The output shaft of a small motor, 20,000 a year, turns at up to 10,000 rpm and carries 110 mN·m at peak, with 10 N across it at 24.2 mm from its rear end. From that end, it sits tight in a steel hub bored 3.98 mm (±0.004) and 4.39 mm deep, then carries two 4 mm bearing rings, at 4.39 to 7.39 mm and at 16.19 to 20.19 mm, which must slide on so as to keep their fine play and yet be held fast. The motor's mounting face is at 19.19 mm; 12.5 mm beyond it the shaft ends, and customers slide on hubs bored 4 H7 or press on a pinion there.

One diameter can serve every seat. Ground to 3.994 mm (g5), the shaft slides into a 4 H7 hub with 0.004 to 0.021 mm of play, and is 0.007 to 0.020 mm tight in the 3.98 mm bore. With no steps it can be centreless ground from end to end.

The bearing rings can't be pressed on, so they are bonded. Under the middle half of each ring a groove 0.025 mm deep holds the compound, while the full diameter on both sides keeps the ring centred.

Stress doesn't decide the size. The load bends the shaft by 10 N × 6 mm at the front bearing, 10 MPa at the groove. Hardened stainless 420 is chosen for wear under the customer's hubs and against rust on the bare end.

The shaft is 31.69 mm long. The tip has a 0.15 mm chamfer, and the rear end one of 0.3 mm, which leads it into the press fit.

CAD program (build123d, mm):

```python
"""Shaft."""

from build123d import *

FACE_Z = 21  # mounting face
LEAD_IN = 0.3
BOSS_H = 1.5
RIM_Z = FACE_Z + BOSS_H
SHAFT_D = 4
SHAFT_GROUND = SHAFT_D - 0.006  # g5: both inner rings and the user's 4 H7 hub slide on
SHAFT_OUT = 12.5
SHAFT_CHAMFER = 0.15
FRONT_BEARING = dict(outside=12, width=4, inner=6.4, face=10.2, ball=2, balls=7, slits=7)  # 604ZZ
REAR_BEARING = dict(outside=8, width=3, inner=5, face=7.1, ball=1.2, balls=9, slits=0)  # MR84ZZ
FRONT_SUNK = 0.5  # under the boss's rim
FRONT_Z = RIM_Z - FRONT_SUNK - FRONT_BEARING["width"]
REAR_Z = 6.2  # under the rotor's centre of mass
GLUE_DEPTH = 0.025  # grooves for retaining compound, under the middle half of each bonded ring
CUP_T = 1.21  # the sheet, and so the floor
DISH_H = 0.6  # the floor is raised round the hub's rivet
HUB_Z = DISH_H + CUP_T  # the hub's flange and the shaft's rear end
TIP_Z = FACE_Z + SHAFT_OUT
SHAFT_LENGTH = TIP_Z - HUB_Z
FRONT_GLUE, REAR_GLUE = [(z + size["width"] / 4, size["width"] / 2) for z, size in ((FRONT_Z, FRONT_BEARING), (REAR_Z, REAR_BEARING))]  # height, width
ON_FLOOR = (Align.CENTER, Align.CENTER, Align.MIN)

with BuildPart() as shaft:
    Cylinder(SHAFT_GROUND / 2, SHAFT_LENGTH, align=ON_FLOOR)
    chamfer(shaft.edges().filter_by(GeomType.CIRCLE).sort_by(Axis.Z)[-1], SHAFT_CHAMFER)
    chamfer(shaft.edges().filter_by(GeomType.CIRCLE).sort_by(Axis.Z)[0], LEAD_IN)
    for z, width in (FRONT_GLUE, REAR_GLUE):
        with BuildSketch(Plane.XY.offset(z - HUB_Z)):
            Circle(SHAFT_D)
            Circle(SHAFT_GROUND / 2 - GLUE_DEPTH, mode=Mode.SUBTRACT)
        extrude(amount=width, mode=Mode.SUBTRACT)

result = shaft.part
```
